The housing of a desktop robot arm is open above its turret motor and gears. This lid closes the rear of it. Sizes in mm from the turning axis, with z = 0 on the housing's rim.
- Rim: wall 2.4 thick, outer radius 43.5 about the axis, running into straight sides that close in by 17 degrees each, to a rear wall at x = 96.5.
- Turret: a disc of radius 39.5 that turns about the axis, from 1 below the rim upward.
- Pinion: radius 20.3, centred at x = 56.25, its top 3.2 below the rim.
- Fingers must stay out of the gears, and the motor's warmth must get out.
- It comes off without tools, for service.
- Dry classroom use; 100 a year.

The lid carries no load, so it is a 2 mm plate in printed PLA that simply sits in place. It prints on its top face with the lip upward, without support.

The front edge is an arc of radius 40.5, which leaves 1 mm round the turret. The outline lies 1.6 inside the housing's outer face, so the plate rests on the inner 0.8 of the rim, except at the rear tab.

A lip 4 deep and 1.6 thick drops inside the wall with 0.2 clearance and keeps the lid from sliding sideways or back. Forward, it doesn't hold the lid. The lip reaches below the top of the pinion but passes its teeth at 2.6.

With the lip alone, the lid could thus slide 1 mm forward and rub on the turning turret, and its rear edge would then end 0.2 short of the rim. So the plate has a tab at the rear, 20 wide, that reaches over the wall and 4 down behind it, 1.6 thick and with 0.2 clearance. That keeps 0.8 to the turret with the lid pushed straight forward and at least 0.5 with it askew, prints the same way up and still lifts off by hand.

Seven slots let warm air out: three pairs and one across the narrow end. At 2.5 wide they are too narrow for a finger.

The model, in build123d:

```python
"""Cover."""

import math
from build123d import *

SLIP = 0.2  # round a part in a printed pocket
LEAD_IN = 0.4
BASE_R = 43.5
BASE_REAR = 96.5
BASE_TAPER = 17
BASE_WALL = 2.4
COVER_T, COVER_INSET, COVER_LIP_T, COVER_LIP_H, COVER_FRONT = 2, 1.6, 1.6, 4, 22
COVER_TAB_W = 20  # rear tab, as thick and as deep as the lip
VENT_W, VENT_PITCH, VENT_FIRST, VENT_ROWS = 2.5, 11, 52, 4
TURRET_R = 39.5


def polar(r, angle):
    return Vector(r, 0).rotate(Axis.Z, angle)


def base_outline(inset=0.0):
    start = polar(BASE_R - inset, 90 - BASE_TAPER)
    rear = BASE_REAR - inset
    corner = start.Y - (rear - start.X) * math.tan(math.radians(BASE_TAPER))
    with BuildSketch() as outline:
        with BuildLine():
            CenterArc((0, 0), BASE_R - inset, 90 - BASE_TAPER, 180 + 2 * BASE_TAPER)
            Polyline((start.X, -start.Y), (rear, -corner), (rear, corner), start)
        make_face()
        fillet(outline.vertices().group_by(Axis.X)[-1], 1.5)
    return outline.sketch


with BuildPart() as cover:
    with BuildSketch():
        add(base_outline(COVER_INSET))
        with Locations((BASE_REAR + SLIP + COVER_LIP_T, 0)):  # carries the tab over the rear wall
            Rectangle(10, COVER_TAB_W, align=(Align.MAX, Align.CENTER))
        Circle(TURRET_R + 1, mode=Mode.SUBTRACT)
        split(bisect_by=Plane.YZ.offset(COVER_FRONT))
    extrude(amount=COVER_T)
    chamfer(cover.edges().group_by(Axis.Z)[-1], LEAD_IN)
    with BuildSketch():  # lip that locates it in the rear box
        add(base_outline(BASE_WALL + SLIP))
        add(base_outline(BASE_WALL + SLIP + COVER_LIP_T), mode=Mode.SUBTRACT)
        split(bisect_by=Plane.YZ.offset(COVER_FRONT + 12))
    extrude(amount=-COVER_LIP_H)
    with Locations((BASE_REAR + SLIP, 0, 0)):  # tab behind the rear wall, which keeps the lid off the turret
        Box(COVER_LIP_T, COVER_TAB_W, COVER_LIP_H, align=(Align.MIN, Align.CENTER, Align.MAX))
    with BuildSketch():  # vents: pairs, and one across the narrow end
        for row in range(VENT_ROWS - 1):
            length = 16 - 3 * row
            with Locations(*[(VENT_FIRST + row * VENT_PITCH, s * (length / 2 + 2)) for s in (-1, 1)]):
                RectangleRounded(VENT_W, length, 1)
        with Locations((VENT_FIRST + (VENT_ROWS - 1) * VENT_PITCH, 0)):
            RectangleRounded(VENT_W, 20, 1)
    extrude(amount=COVER_T, mode=Mode.SUBTRACT)

result = cover.part
```
